In a car without doors, the left end of the dashboard is in full view from outside. It needs a closed, soft-looking end. Five a year.

Datum: front axle x = 0, car's middle y = 0 with left negative, ground z = 0.
1. It goes on the flat outer face of a dashboard bracket at y -626. The bracket's visible outline runs through (560, 806), (893, 886), (970, 944) and (836, 1026), then forward at about z 1,050 under the dashboard's top.
2. At this height the doorway's lining reaches back to x 612; stay behind x 620.
3. Legs pass outside it: nothing beyond y -750.
4. A rider steadies himself on it: 300 N at the outer end, in any direction.
5. No visible fastening; painted to match the dashboard.

The shape is curved all over and only five are needed, so I print it in PA12 powder. A mould or a block of milled plastic would cost more work for the same surface, and the print takes paint.

It covers x 634 to 961 and z 817 to 1,050. Below, that keeps within 9 mm of the bracket's outline, and above within about 10 mm, except at the upper front corner: this slopes from (634, 985) to (668, 1,050) and leaves a triangle of flat plate 34 mm wide and 65 mm high in view. The cap still clears the dashboard's top. At x 780 its top is at z 1,043; a lower one, at z 1,002, would be about 50 mm under the bracket's and leave a strip of flat plate in view. From the bracket it runs 104 mm outward to y -730. The section shrinks slowly at first, to 97 % after 62 mm, then quickly to 82 % at the end. That gives a rounded edge where legs pass. The sections shrink about a point 80 mm behind the front side, so that this side draws in too, by 14 mm; about a point only 8 mm behind it, it would draw in just 1.4 mm and end in a square edge. The blunt edge left round the end face is sanded to a 5 mm radius before painting. That takes off less than 1 mm, and the 12 mm end wall allows it.

The back is open, with a straight-sided pocket 92 deep. It saves powder and leaves a 12 mm end wall and side walls of at least 8. Toward the rear tip the wall is much thicker, which costs some powder but keeps the pocket simple. The flat rim round the pocket is bonded to the bracket; 300 N at 104 mm is only 31 N m on it.

CAD program (build123d, mm):

```python
"""Dash cap left."""

import math
from functools import cache
from build123d import *

WALL_T = 6
FASCIA_Y = 620
DASH_CAP, DASH_CAP_Y = [(634, 815, 6), (900, 896, 60), (968, 942, 8), (800, 1045, 200), (668, 1050, 10), (634, 985, 20)], 730


def outline(points, r=0):
    """A flat face; a corner is rounded by its third number, or by r."""
    corners = []
    for before, p, after in zip(points[-1:] + points, points, points[1:] + points[:1]):
        c, radius = Vector(p[:2]), p[2] if len(p) > 2 else r
        a, b = ((Vector(q[:2]) - c).normalized() for q in (before, after))
        half = math.radians(a.get_angle(b)) / 2
        run = radius / math.tan(half)
        corners.append((c + a * run, c + (a + b).normalized() * (radius / math.sin(half) - radius), c + b * run) if run > 0.01 else (c,))
    edges = []
    for corner, following in zip(corners, corners[1:] + corners[:1]):
        if len(corner) > 1:
            edges.append(Edge.make_three_point_arc(*corner))
        edges.append(Edge.make_line(corner[-1], following[0]))
    return Face(Wire(edges))


def inset(face, by):
    return Face(face.outer_wire().offset_2d(-by))


@cache
def make_dash_cap_left():
    """A wedge that narrows outward from the dash bracket, hollow behind.

    X runs rearward from the front axle, Y up from the ground, and Z outward from the bracket's face at the car's y -626.
    """
    # The sections shrink about the middle, which lies well behind the front side, so that this side draws in too
    depth, middle = DASH_CAP_Y - FASCIA_Y - WALL_T, complex(*DASH_CAP[0][:2]) + complex(80, 110)

    def section(z, share):
        return Pos(0, 0, z) * outline([((p := (complex(x, y) - middle) * share + middle).real, p.imag, r * share) for x, y, r in DASH_CAP])
    with BuildPart() as piece:
        loft([section(0, 1), section(0.6 * depth, 0.97), section(0.92 * depth, 0.9), section(depth, 0.82)])
        extrude(inset(section(0, 0.86), 5), depth - 12, dir=(0, 0, 1), mode=Mode.SUBTRACT)
    return piece.part


result = make_dash_cap_left()
```
